A fume pipe runs behind the top bar of a machine's gantry and needs one support there. Make it simple; we build 12 a year.

Datum: the bar's middle line. The bar is 40 mm square and slotted, with its top face free. A nut in its top slot has two M5 threads, 24 apart along the bar. The pipe, 110 in diameter, lies parallel to the bar with its axis 280 behind it. It sits in a bought clip whose ear, 16 in diameter with an M8 thread from below, comes down 217 behind the bar's middle to just above the level of the bar's top.

Allow 50 N of pipe weight. The duct is flexible enough that a sag of 10 mm does no harm. Indoors, warm and dusty.

The bar's top and the clip's ear lie almost level, so a flat strip joins them without a fold. It is laser-cut from 5 mm S235, tumbled and powder-coated.

Over the bar it is 44 mm wide, to take the two M5 screws 24 apart. Behind the bar it tapers to 24 mm, which still leaves 4 mm round the 16 mm ear. A 9 mm hole at 217 takes the M8 screw from below.

The narrow part starts 40 mm behind the bar's middle and is the weakest place. The pipe's weight acts at 280, so the moment there is 50 x 240 = 12,000 N mm. On a section of 24 x 5² / 6 = 100 mm³ that is 120 MPa, about half of the steel's yield. The pipe sags some 5 mm, within the 10 allowed.

CAD program (build123d, mm):

```python
"""Pipe arm. Its underside, z = 0, lies on the bar's top, 20 above the bar's middle line; +Y points behind the bar."""

from build123d import *

UP = (0, 0, 1)
CUT = Mode.SUBTRACT


def grid(xs, ys):
    return [(x, y) for x in xs for y in ys]


def pair(half, middle=0):
    return (middle - half, middle + half)


CLEARANCE = {3: 3.4, 4: 4.5, 5: 5.5, 6: 6.6, 8: 9, 10: 11}
frame_top = 1220
deck_thick = 15
deck_top = frame_top + deck_thick
bar = 40
hood_height, gantry_height, gantry_y = 620, 385, 240
hood_top = deck_top + hood_height
gantry_top = hood_top + gantry_height
nut_pitch = 24
duct_at = (495, 520)
pipe_d = 110
pipe_z = 2290
pipe_arm_thick = 5
clip_ear = (0, -pipe_d / 2 - 8, gantry_top + pipe_arm_thick - pipe_z)


def on_z(z, points):
    return [(x, y, z) for x, y in points]


def mirrored(half):
    """A closed outline from its right half."""
    return half + [(-u, v) for u, v in reversed(half)]


def boss(points, face, d, length, mode=Mode.ADD):
    with Locations(*[Plane(point, z_dir=face) for point in points]):
        Cylinder(d / 2, length, align=(Align.CENTER, Align.CENTER, Align.MIN), mode=mode)


def drill(points, face, d, depth):
    boss(points, -Vector(face), d, depth, CUT)


def outline(plane, points, radius=0):
    with BuildSketch(plane) as sketch:
        Polygon(*points, align=None)
        if sketch.sketch.faces()[0].normal_at().dot(plane.z_dir) < 0:
            Polygon(*reversed(points), align=None, mode=Mode.REPLACE)
        if radius:
            fillet(sketch.vertices(), radius)
    return sketch.sketch


reach = duct_at[1] + clip_ear[1] - gantry_y
with BuildPart() as part:
    extrude(outline(Plane.XY, mirrored([(22, -bar / 2), (22, bar / 2), (12, bar), (12, reach + 12)]), 5), pipe_arm_thick)
    drill(on_z(pipe_arm_thick, grid(pair(nut_pitch / 2), [0])), UP, CLEARANCE[5], pipe_arm_thick)
    drill([(0, reach, pipe_arm_thick)], UP, CLEARANCE[8], pipe_arm_thick)

result = part.part
```
